Design the impeller of a small pump jet that drives a 3.9 kg model submarine.

- It takes about 0.03 N m at 6,500 rpm, runs both ways, and turns clockwise for ahead, seen from astern.
- It works in a fixed shroud whose bore is at least 20.7 mm in radius here; the fixed hub ahead of it has a radius of 7 mm.
- It screws on a stainless shaft of 4.95 mm that ends in an M4 right-hand thread 11 mm long. A 2 mm lock nut goes on behind.
- Its front face runs on a thrust washer of 5.3 × 10 mm.
- Its place on the thread sets the shaft's end play, so it must be adjustable by 1 mm either way from the shaft's shoulder.
- Fresh water with grit and weed; 2,000 a year.

A twisted, many-bladed wheel in thousands is a moulding. Glass-filled nylon is stiff enough for thin blades, but its own thread would wear with repeated setting, so it is moulded over a knurled M4 brass insert 6 mm long.

- **Tool.** Seven blades each cover 42° of the 51.4° available. The gaps of 9° let two mould halves meet between blades and part along the axis, without slides.
- **Blades.** A radius of 20 leaves 0.7 mm to the shroud. The pitch is 32 mm. Measured along the shaft, a blade's middle thins from about 2.4 mm at the hub to 1.5 at the tip.
- **Hand.** Right-handed blades suit the rotation. Ahead, drag jams the hub against its lock nut; astern only the nut's grip holds it, which is to be tested.
- **Setting.** The hub is 8 mm long. Ahead of the insert a 5.2 mm recess, 2 mm deep, takes the shaft's shoulder at mid-depth, which leaves the 1 mm either way.

CAD program (build123d, mm):

```python
"""Impeller. Right-handed blades about z, so that running ahead jams the hub harder on its lock nut; the hub's front face is at the top."""

from build123d import *

M4_INSERT_D, M4_INSERT_L = 5, 6
IMPELLER_R, IMPELLER_HUB_R, IMPELLER_L = 20, 6.5, 8
IMPELLER_RECESS_D = 5.2
BLADES, BLADE_ARC, BLADE_PITCH = 7, 42, 32  # it takes 0.03 N m at full speed
LOW = (Align.CENTER, Align.CENTER, Align.MIN)


def outline(points, plane=Plane.XY):
    """A face inside straight lines."""
    with BuildSketch(plane) as sketch:
        with BuildLine():
            Polyline(*points, close=True)
        make_face()
    return sketch.sketch


def blade_height(angle):
    """The middle of a blade along the hub, so many degrees from the blade's own middle."""
    return IMPELLER_L / 2 + BLADE_PITCH * angle / 360


sections = []
for share, tip, thick in ((-0.5, 0.93, 1.1), (-0.25, 0.99, 1.7), (0, 1, 1.9), (0.25, 0.98, 1.7), (0.5, 0.88, 1.1)):
    z, r = blade_height(share * BLADE_ARC), tip * IMPELLER_R
    points = [(IMPELLER_HUB_R - 1, z - 0.65 * thick), (r, z - 0.4 * thick), (r, z + 0.4 * thick), (IMPELLER_HUB_R - 1, z + 0.65 * thick)]
    sections.append(outline(points, Plane.XZ.rotated((0, 0, share * BLADE_ARC))))
with BuildPart() as impeller:
    Cylinder(IMPELLER_HUB_R, IMPELLER_L, align=LOW)
    blade = loft(sections, mode=Mode.PRIVATE)
    with PolarLocations(0, BLADES):
        add(blade)
    Cylinder(M4_INSERT_D / 2, M4_INSERT_L, align=LOW, mode=Mode.SUBTRACT)  # moulded over the knurled M4 insert
    with Locations((0, 0, M4_INSERT_L)):
        Cylinder(IMPELLER_RECESS_D / 2, IMPELLER_L, align=LOW, mode=Mode.SUBTRACT)

result = impeller.part
```
